Links an air cylinder's rod to a fork on a machine slide and moves it both ways.

- Datum: z = 0 at the face on which an M5 lock nut jams. The rod's M5 thread reaches 5 mm past it, and up to 3.8 mm more when the spool is set further back.
- Fork: 9.5 mm thick, centred at z = 9, with a 10.5 mm slot. It straddles the axis from above and reaches 8 mm below it.
- The rod may turn freely while working, so any angle must do.
- A bracket lies 10.5 mm below the axis.
- Force 124 N, knocks of 340 N, ten million cycles at up to 500 mm/s.
- It must be held by a spanner while the nut is jammed.
- Indoors, light oil mist.
- 1,000 a year.

The fork rubs and knocks on the same two faces for millions of cycles, so the part is C45 steel with chrome plating. As the rod can turn, the working shape is round and comes off the lathe.

The waist is 10 mm in diameter and 10 mm long, from z = 4 to 14. The fork has 0.5 mm of play along the axis and 0.25 mm at each side, enough to absorb small errors between slide and rod. Flanges of 16 mm clear the bracket by 2.5 mm.

Flats 13 mm apart, milled on both flanges, take the spanner. They cost contact area: with the flats beside the tines, about 25 mm² remains, so a 340 N knock gives 14 MPa. That is low for steel.

The M5 thread is 10 mm deep, which covers the whole adjustment. A 4.2 mm drilling runs right through.

The model, in CadQuery:

```python
"""Spool. z = 0 is the face that the rod nut jams on."""

import cadquery as cq

EDGE = 0.3  # broken edges and lead-ins
ROD_THREAD = 5
ROD_PITCH = 0.8
FLANGE_D, FLANGE_AF = 16, 13
REAR_FLANGE_T, FRONT_FLANGE_T = 4, 3
WAIST_D, WAIST_L = 10, 10
SPOOL_L = REAR_FLANGE_T + WAIST_L + FRONT_FLANGE_T
SPOOL_TAP_DEPTH = 10

spool = (
    cq.Workplane("XY")
    .circle(FLANGE_D / 2)
    .extrude(REAR_FLANGE_T)
    .faces(">Z")
    .workplane()
    .circle(WAIST_D / 2)
    .extrude(WAIST_L)
    .faces(">Z")
    .workplane()
    .circle(FLANGE_D / 2)
    .extrude(FRONT_FLANGE_T)
    .edges("%CIRCLE")
    .edges(cq.selectors.RadiusNthSelector(-1))
    .chamfer(EDGE)
)
spool = spool.intersect(
    cq.Workplane("XY").box(2 * FLANGE_D, FLANGE_AF, SPOOL_L, centered=(True, True, False))
)
spool = (
    spool.faces("<Z")
    .workplane(origin=(0, 0, 0))
    .cskHole(ROD_THREAD, ROD_THREAD + 2 * EDGE, 90, depth=SPOOL_TAP_DEPTH)
    .faces(">Z")
    .workplane(origin=(0, 0, SPOOL_L))
    .cskHole(ROD_THREAD - ROD_PITCH, ROD_THREAD, 90, depth=SPOOL_L)
)

result = spool
```
